- Carries the last two elements of a projector lens, closes the lens barrel, and takes the mount.
- Datum: the barrel's rear end face.
- Barrel: M63 × 0.5 female thread, 2.4 to 5.5 mm ahead; 63.4 mm pilot bore behind the thread. Assembled with thread lock.
- A cam barrel's end ring, 66.5 to 71.5 mm across, turns against this part at the datum, pressed by 27 N.
- Glass: a 42 mm stack put in from the rear. Its front land, outside 36 mm, sits 0.8 mm behind the datum. Its rear face is convex, radius 59.7 mm, with its edge 8.7 mm behind; keep 40 mm clear.
- A moving cell, 42.1 mm across, comes up to 2 mm ahead of the datum.
- Mount: 46.12 mm bore; four M2.5 screws on 28.3 mm radius at 45°, 135°, 225° and 300°, anticlockwise seen from behind; a shim between. Its hood, 72.3 mm inside, reaches forward past the datum.
- 10 N m tipping, 5 N m twist, up to 7 W of stray light.
- 4,000 a year.

Up to 7 W of stray light rules out plastic here, so the cell is turned from aluminium and black anodised. The temper is 6061-T4, because the glass is held by a 0.3 mm lip burnished over its edge at a radius equal to the lip's thickness. T6 would be likely to crack at that bend. The lip saves a threaded ring.

A 2 mm flange, 71.4 mm across, stops on the barrel and gives the cam barrel its running face. Ahead of it, the pilot centres with 0.03 mm a side. The threaded sleeve's 51 mm bore lets the moving cell in.

Behind the flange, a 46 mm register centres the mount. The four M2.5 holes run right through. Under 10 N m the worst screw carries about 100 N, or 30 MPa on 3.4 mm². The same holes take a pin spanner when the cell is screwed in, so it needs no extra ones.

The model, in CadQuery:

```python
"""Rear cell. It is screwed into the fixed barrel by a pin spanner, on thread lock, and stays there when the shim is changed.

z runs rearward along the axis from the lens's front face; the datum, the barrel's rear end face, is at z = 151.
"""

import math

import cadquery as cq


class Lens:
    def __init__(self, d, z, front, thick, rear, index, abbe, front_clear, rear_clear):
        self.d, self.z, self.thick = d, z, thick
        self.front, self.rear = front, rear
        self.index, self.abbe = index, abbe
        self.front_clear, self.rear_clear = front_clear, rear_clear


GLASS = {
    1: Lens(65, 2.6, 74.1, 1.9, 39.8, 1.847, 23.8, 31, 27.7),
    2: Lens(58, 15.0, 194, 7.6, -109, 1.850, 32.3, 27.7, 27.5),
    3: Lens(58, 22.9, 177, 1.9, 33.2, 1.697, 55.5, 23.8, 19.9),
    4: Lens(58, 37.4, -38.5, 1.9, -550, 1.497, 81.6, 20.6, 27.5),
    5: Lens(43, -17.2, 259, 4.0, -144, 1.850, 32.3, 20.5, 20.3),
    6: Lens(43, -2.7, 108, 3.5, 1120, 1.755, 52.3, 17.7, 18.8),
    7: Lens(42, 0, -55, 1.5, -65.4, 1.487, 70.2, 20, 19.8),
    8: Lens(42, -4.9, 55.6, 6.9, -170, 1.497, 81.6, 20, 19.4),
    9: Lens(39, -4.6, -139, 1.5, 53.5, 1.847, 23.8, 15.5, 16.1),
    10: Lens(39, 0.1, 266, 4.1, -101, 1.804, 46.6, 17.4, 18),
    11: Lens(39, 4.5, 145, 4.3, -127, 1.834, 37.2, 18, 18.5),
    12: Lens(42, 155.5, -45.8, 1.5, -132, 1.847, 23.8, 18, 19.7),
    13: Lens(42, 157.3, 248, 6.2, -59.7, 1.835, 42.7, 19.7, 20),
}
GLASS_PLAY = 0.03
CELLS = {"A": (5, 6, -1), "B": (7, 7, -1), "C": (8, 8, -1), "D": (9, 11, 1), "rear": (12, 13, 1)}
SHOULDER, LIP = 1.2, 0.5  # thicknesses
BURNISHED, METAL_LIP = ("D", "rear"), 0.3  # these lips are turned over cold, round the glass's bevel, at a radius of their thickness
CAM_REAR = 151
BARREL_REAR = CAM_REAR
CHAMFER = 0.3
END_THREAD_D = 63
WALL = 2
END_FRONT, END_THREAD_REAR, END_RELIEF, END_BORE_R = 145.5, 148.6, 1.1, 25.5
PILOT_R = 31.7
PILOT_PLAY = 0.03
REAR_FLANGE_R = 35.7
REGISTER_R = 23
SHIM_Z = BARREL_REAR + WALL
BOLT_R = 28.3
BOLTS = (45, 135, 225, 300)
MOUNT_SCREW = (2.5, 10, 5, 2.1)


def section(points):
    """An outline in a plane through the axis: (r, z), or (r, z, radius) for a rounded corner."""
    corners = [point[:2] for point in points]
    outline = cq.Sketch().polygon(corners + corners[:1])
    for r, z, radius in [point for point in points if len(point) == 3]:
        outline = outline.vertices(cq.selectors.NearestToPointSelector((r, z, 0))).fillet(radius).reset()
    return outline


def clear_r(number, side):
    lens = GLASS[number]
    return lens.front_clear if side == "front" else lens.rear_clear


def face_z(number, side, r=None):
    """z of an element's "front" or "rear" face at radius r, or at its clear radius."""
    lens, clear = GLASS[number], clear_r(number, side)
    radius = lens.front if side == "front" else lens.rear
    if r is None or (radius < 0) == (side == "front") and r > clear:
        r = clear
    return lens.z + lens.thick * (side == "rear") + radius * (1 - math.sqrt(1 - (r / radius) ** 2))


def bolt_places():
    return [(BOLT_R * math.cos(math.radians(angle)), BOLT_R * math.sin(math.radians(angle))) for angle in BOLTS]


def cell_seat(group):
    """A cell's inside, from the back of its shoulder, along the bore and round the formed lip, to the lip's root."""
    first, last, way = CELLS[group]
    seated, outer = [(first, "front"), (last, "rear")][::way]
    bore, ledge, seat, clear, tip = GLASS[first].d / 2 + GLASS_PLAY, clear_r(*seated), face_z(*seated), clear_r(*outer), face_z(*outer)
    edge = face_z(*outer, bore)
    back, root = seat - way * SHOULDER, edge
    if way < 0:  # only for other cells of the lens, which are moulded; not used here
        back, root = max(back, WALL / 2), min(root, -WALL / 2)
    lip, inner_bend, outer_bend = LIP, (), ()
    if group in BURNISHED:  # the thin wall starts ahead of its bend
        lip, inner_bend, outer_bend, root = METAL_LIP, (METAL_LIP,), (2 * METAL_LIP,), edge - way * METAL_LIP
    return [(ledge, back), (ledge, seat), (bore, seat), (bore, edge, *inner_bend), (clear, tip), (clear, tip + way * lip), (bore + lip, edge + way * lip, *outer_bend), (bore + lip, root)]


def rear_cell_outside():
    (_, back), *_, (_, root) = cell_seat("rear")
    thread, pilot, relief = END_THREAD_D / 2, PILOT_R - PILOT_PLAY, END_THREAD_REAR + END_RELIEF
    return [(REGISTER_R, root), (REGISTER_R, SHIM_Z), (REAR_FLANGE_R, SHIM_Z), (REAR_FLANGE_R, BARREL_REAR), (pilot, BARREL_REAR), (pilot, relief), (thread - 0.4, relief), (thread - 0.4, END_THREAD_REAR),
            (thread, END_THREAD_REAR), (thread, END_FRONT + CHAMFER), (thread - CHAMFER, END_FRONT), (END_BORE_R, END_FRONT), (END_BORE_R, back)]


cell = (
    cq.Workplane("XZ")
    .placeSketch(section(cell_seat("rear") + rear_cell_outside()))
    .revolve(360, (0, 0, 0), (0, 1, 0))
    .copyWorkplane(cq.Workplane("XY", origin=(0, 0, SHIM_Z)))
    .pushPoints(bolt_places())
    .hole(MOUNT_SCREW[0], SHIM_Z - END_FRONT)
)

result = cell
```
